On a tray for open wafer cassettes, this part shows an optical sensor below that a cassette of up to 4 kg has been set down: counted from the tray's top face, z = 0, it stands 6 mm proud and goes flush under the weight. The tray, which comes apart at z = -5 for assembly, has a 9 mm hole down to z = -1.5, then an 11.5 mm well to -9, a 9 mm spring pocket to -12.5 and a 6.5 mm hole to the underside at -14; the sensor looks up from -19.5 and sees 2.5 to 8 mm ahead. A coil spring, 7.7 mm inside, 8.5 mm outside, 14 mm long when free and of 0.14 N/mm, stands in the pocket and returns the part, which must stay captive, shed little wear in a cleanroom, and is needed 100 times a year.

The sensor sees up to z = -11.5, so the lower end has to cross that line within 6 mm of travel. I put it at -7.7. Pressed, it stops at -13.7, which is 5.8 mm from the sensor and still 0.3 mm inside the tray.

A collar of 11 mm, from -3 to -1.5, does three jobs. It catches under the 9 mm hole, so the button can't come out. It lands on the well's floor at -9 just as the head comes flush. And the spring pushes on it, with 0.6 N when up and 1.5 N when down. If a whole cassette leaned on the button, 40 N on the ring of floor between 9 and 11 mm would be about 1.3 MPa.

The head is 8.9 mm, a loose fit in its hole, and the 6 mm stem passes inside the spring. On its own, the stem is too thin to centre the spring: the top coil could sit 0.85 mm off, and the pocket leaves it only 0.25 mm. A coil caught between the collar and the floor would hold the button 0.4 mm proud and shed wear. So the stem has a step of 7.4 mm, 1 mm long, right under the collar, which keeps the coil within 0.15 mm of the button's axis. The button itself can stand about 0.2 mm off centre there, so up to 0.1 mm of the coil may still meet the pocket's edge, but its 0.4 mm wire is round and slides in. A chamfer of 0.3 mm leads the step into the spring. Acetal slides dry with little wear. Every surface is round, so it is turned from bar, then gripped by the head to turn the stem.

The part in OpenSCAD (millimetres):

```openscad
// Cassette button. The heights below count from the machine's floor; the solid's z = 0 is the tray's top face, TABLE_Z[1].

$fn = 96;

PORT_Z = 1050;
TABLE_Z = [1059, 1064];
BUTTON_D = 9;
BUTTON_H = 6;
// the button's collar is caught under the tray's 9 mm hole
COLLAR_D = 11;
COLLAR_Z = [1061, 1062.5];
STEM_D = 6;
STEM_Z = PORT_Z + BUTTON_H + 0.3;
// a step under the collar centres the spring, which is 7.7 mm inside; its chamfer leads it in
STEP_D = 7.4;
STEP_H = 1;
STEP_CHAMFER = 0.3;

function stud_head(d, high) = [[d / 2, high - 0.5], [d / 2 - 0.5, high], [0, high]];

d = BUTTON_D - 0.1;
end = STEM_Z - TABLE_Z[1];
under = COLLAR_Z[0] - TABLE_Z[1];
over = COLLAR_Z[1] - TABLE_Z[1];

module button() {
    rotate_extrude()
        polygon(concat(
            [
                [0, end],
                [STEM_D / 2, end],
                [STEM_D / 2, under - STEP_H],
                [STEP_D / 2 - STEP_CHAMFER, under - STEP_H],
                [STEP_D / 2, under - STEP_H + STEP_CHAMFER],
                [STEP_D / 2, under],
                [COLLAR_D / 2, under],
                [COLLAR_D / 2, over],
                [d / 2, over]
            ],
            stud_head(d, BUTTON_H)
        ));
}

button();
```
